Wall section for a boat-shaped rover hull, 120 mm high. One design serves at left bow and right stern; two a year.

Datum: the hull's underside, and a vertical line 181 mm right of the hull's centre. The wall's outside is an arc of 451 mm radius about it, from 5° to 45° forward of the beam.
- Next sections: two 4.2 × 19 tapping screws per end, radius 435, heights 33 and 88.
- Floor, 2 mm plate underneath: same screws, radius 440, at 14° and 38°.
- Decks on top: M5, radius 436, at 25°, 27.5°, 30° and 35° in the bow, 35° and 40° at the stern. The screw at 25° also holds a bulkhead's foot and reaches 8.5 mm into the piece, the others 7 mm at most.
- Cable grommet at 35.5°, height 66: 16 mm hole, 5 mm panel.
- A cover stands on the top edge, up to 29 mm outside the wall; a belly pan meets the bottom edge, up to 14 mm outside.

The bow deck carries an arm: 170 N and 100 N m, half to each side. Outdoors.

Sintered PA12 suits two pieces with flanges both ways and screws in four directions; any mould would need several slides.

The wall is 3.5 mm. Flanges at top and bottom run out to meet cover and pan, and 24 mm inwards to take the deck and floor screws. An 8 mm rib closes each end. The seam screws pass through it into the neighbour, so their heads stay inside the hull.

Half the arm's moment, 50 N m, would pull with about 910 N on screws 55 mm apart. The floor plate bridges both seams and shares it.

Deck screws may have to come out again, so they go into brass M5 inserts in 15 mm bosses. The piece has the holes for both positions, five in all, and one design does for both. The grommet gets a flat 30 mm seat, 5 mm thick, because the wall is curved and too thin for it.

Two countersunk M4 holes, two small screw holes in the lower ledge and a shallow outside groove complete it.

CAD program (build123d, mm):

```python
"""Hull quarter B, drawn at the left bow in the rover's frame: x to the left, y aft, z up from the ground.

The hull's underside is at z = 412, and the centre of the wall's arc at x = -181, y = 0.
"""

import math
from functools import cache
from build123d import *

HULL_BOTTOM, HULL_TOP = 412, 532
FORE_DECK_T = 5
FLOOR_T = 2
CLEAR = {3: 3.4, 4: 4.5, 5: 5.5, 6: 6.6, 10: 10.2, 12: 12.5}  # holes that screws pass
UP = (0, 0, 1)
DOWN = (0, 0, -1)
SIDES = (-1, 1)
SEAM_W, SEAM_DEPTH = 0.8, 0.5


def polar(r, angle):
    return r * math.cos(math.radians(angle)), r * math.sin(math.radians(angle))


def aim(point, way, across=None):
    """A place whose z points along way: for a screw, the seat of its head and the way it comes out."""
    return Location(Plane(origin=point, z_dir=way, x_dir=across))


def corners_of(size, z=0):
    return [Pos(sx * size[0] / 2, sy * size[1] / 2, z) for sx in SIDES for sy in SIDES]


def sunk(places, depth):
    return [p * Pos(0, 0, -depth) for p in places]


def boss(places, d, z0, z1, mode=Mode.ADD):
    """Round bosses from z0 to z1 along each place's own z."""
    with Locations(*[p * Pos(0, 0, (z0 + z1) / 2) for p in places]):
        Cylinder(d / 2, z1 - z0, mode=mode)


def bore(places, d, z0, z1):
    boss(places, d, z0, z1, Mode.SUBTRACT)


def outline(corners, plane=Plane.XY):
    """A sketch through corners (x, y) or (x, y, radius)."""
    with BuildSketch(plane) as sketch:
        with BuildLine():
            Polyline(*[c[:2] for c in corners], close=True)
        make_face()
        for x, y, r in (c for c in corners if len(c) == 3):
            fillet(sketch.vertices().sort_by_distance((x, y, 0))[0], r)
    return sketch.sketch


WALL_PLAN, TOP_PLAN, LOW_PLAN = (270, 112, 343), (296, 140, 358), (287, 122, 348)
HULL_WALL, HULL_FLANGE = 3.5, 24
FLANK_R = (WALL_PLAN[2] ** 2 + (WALL_PLAN[0] - WALL_PLAN[1]) ** 2) / (2 * (WALL_PLAN[0] - WALL_PLAN[1]))
SEAMS = (5, 45)  # degrees round the flank, from the beam
SEAM_RIB = 8  # the rib that ends a section
QUARTERS = [(1, -1), (-1, -1), (1, 1), (-1, 1)]
GROMMET_ANGLE, GROMMET_Z = 35.5, 478
HULL_SEAM_Z = 462.5


def on_flank(angle, inset, z, sx=1, sy=1):
    """A place on the hull's curved wall, or inset from it; its z points out of the wall."""
    (x, y), (nx, ny) = polar(FLANK_R - inset, angle), polar(1, angle)
    return aim((sx * (x + WALL_PLAN[0] - FLANK_R), sy * y, z), (sx * nx, sy * ny, 0))


def upright(places, way=UP):
    return [aim(p.position, way) for p in places]


def seam_screws(sx, sy):
    """They pass through the end ribs of a hull quarter into its two neighbours."""
    screws = []
    for angle, s in zip(SEAMS, (1, -1)):
        tx, ty = polar(s, angle + 90)
        screws += [aim(p.position, (sx * tx, sy * ty, 0), -Plane(p).z_dir) * Pos(0, 0, SEAM_RIB) for p in (on_flank(angle, 16, z, sx, sy) for z in (445, 500))]
    return screws


FLOOR_SCREWS = upright([on_flank(a, 11, HULL_BOTTOM - FLOOR_T, *q) for q in QUARTERS for a in (2.5, 14, 38)] + corners_of((150, 2 * WALL_PLAN[2] - 26), HULL_BOTTOM - FLOOR_T), DOWN)
END_SEATS = {-1: [(-55, 349), (112, 321)], 1: [(s * x, y) for x, y in ((55, 349), (112, 321)) for s in SIDES]}  # for the decks' screws: in bow and stern,
FLANK_SEATS = {-1: (35, 30, 27.5), 1: (40, 35)}  # and round the flanks
DECK_SEATS = {sy: [Pos(x, sy * y, HULL_TOP) for x, y in END_SEATS[sy]] + upright([on_flank(a, 15, HULL_TOP, sx, sy) for a in FLANK_SEATS[sy] for sx in SIDES]) for sy in SIDES}
BULKHEAD_SEATS = upright([on_flank(25, 15, HULL_TOP, sx, -1) for sx in SIDES])
WALL_SCREWS = {q: [on_flank(GROMMET_ANGLE + s * 7.5, 0.1, GROMMET_Z, *q) for s in SIDES] for q in QUARTERS}
LEDGE_SCREWS = {q: [aim(p.position, Plane(p).z_dir + Vector(UP)) for p in (on_flank(a, -5, HULL_BOTTOM + 17.8, *q) for a in (25, 32))] for q in QUARTERS}


def plan(sizes, z, inset=0):
    side, nose, end = sizes[0] - inset, sizes[1] - 0.45 * inset, sizes[2] - inset
    with BuildSketch(Plane.XY.offset(z)) as sketch:
        with BuildLine():
            for s in SIDES:
                ThreePointArc((s * nose, -end), (s * side, 0), (s * nose, end))
                Line((-nose, s * end), (nose, s * end))
        make_face()
        fillet(sketch.vertices(), 30)
    return sketch.sketch


@cache
def hull_ring():
    """The whole wall of the hull with its flanges; it is printed in eight sections."""
    seams = [on_flank(a, 0, (HULL_BOTTOM + HULL_TOP) / 2, *q) for q in QUARTERS for a in SEAMS]
    ports = [on_flank(GROMMET_ANGLE, 0, GROMMET_Z, *q) for q in QUARTERS]
    screws = [p for q in QUARTERS for p in seam_screws(*q)]
    seats = DECK_SEATS[1] + upright([on_flank(a, 15, HULL_TOP) for a in FLANK_SEATS[-1][1:]]) + [Rot(0, 0, 180) * BULKHEAD_SEATS[0]]
    with BuildPart() as ring:
        loft([plan(LOW_PLAN, HULL_BOTTOM), plan(LOW_PLAN, HULL_BOTTOM + 11), plan(WALL_PLAN, HULL_BOTTOM + 23), plan(WALL_PLAN, HULL_TOP - 13), plan(TOP_PLAN, HULL_TOP - 9), plan(TOP_PLAN, HULL_TOP)], ruled=True)
        extrude(plan(LOW_PLAN, HULL_SEAM_Z) - plan(WALL_PLAN, HULL_SEAM_Z, SEAM_DEPTH), amount=-SEAM_W, mode=Mode.SUBTRACT)
        extrude(plan(WALL_PLAN, HULL_BOTTOM + 4, HULL_WALL), amount=HULL_TOP - HULL_BOTTOM - 9, mode=Mode.SUBTRACT)
        extrude(plan(WALL_PLAN, HULL_BOTTOM, HULL_FLANGE), amount=200, mode=Mode.SUBTRACT)
        with Locations(*[aim(p.position, Plane(p).z_dir, UP) * Pos(0, 0, -12.5) for p in seams]):  # ribs at the seams
            Box(HULL_TOP - HULL_BOTTOM - 4, 2 * SEAM_RIB, 22)
        boss(sunk(screws, SEAM_RIB), 11, -14, -1)
        bore(screws, 3.4, -SEAM_RIB - 15, 0)
        bore(screws, 4.6, -SEAM_RIB, 0)
        boss(FLOOR_SCREWS, 11, -20, -FLOOR_T - 1)
        bore(FLOOR_SCREWS, 3.4, -21, 0)
        boss(seats[2:], 15, -13, 0)
        bore(seats, 6, -8, 0)
        bore(seats[-1:], 6, -10, 0)
        boss(ports, 30, 1 - FORE_DECK_T, 1)  # flat seats for the grommets
        bore(ports, 16, -10, 10)
        boss(WALL_SCREWS[1, 1], 12, -HULL_WALL, -1)
        with Locations(*WALL_SCREWS[1, 1]):
            CounterSinkHole(CLEAR[4] / 2, 4.48, 5, 90)
        bore(LEDGE_SCREWS[1, 1], 6, 0, 3)
        bore(LEDGE_SCREWS[1, 1], 2.3, -12, 0)
    return ring.part


def sector(start, end):
    centre = WALL_PLAN[0] - FLANK_R
    return outline([(centre, 0), *[(centre + x, y) for x, y in (polar(700, start), polar(700, end))]], Plane.XY.offset(HULL_BOTTOM - 1))


@cache
def make_hull_quarter_a():
    """Left stern and right bow."""
    with BuildPart() as quarter:
        add(hull_ring())
        extrude(sector(*SEAMS), amount=200, mode=Mode.INTERSECT)
    return quarter.part


@cache
def make_hull_quarter_b():
    """Left bow and right stern."""
    with BuildPart() as quarter:
        mirror(make_hull_quarter_a(), about=Plane.XZ)
    return quarter.part


result = make_hull_quarter_b()
```
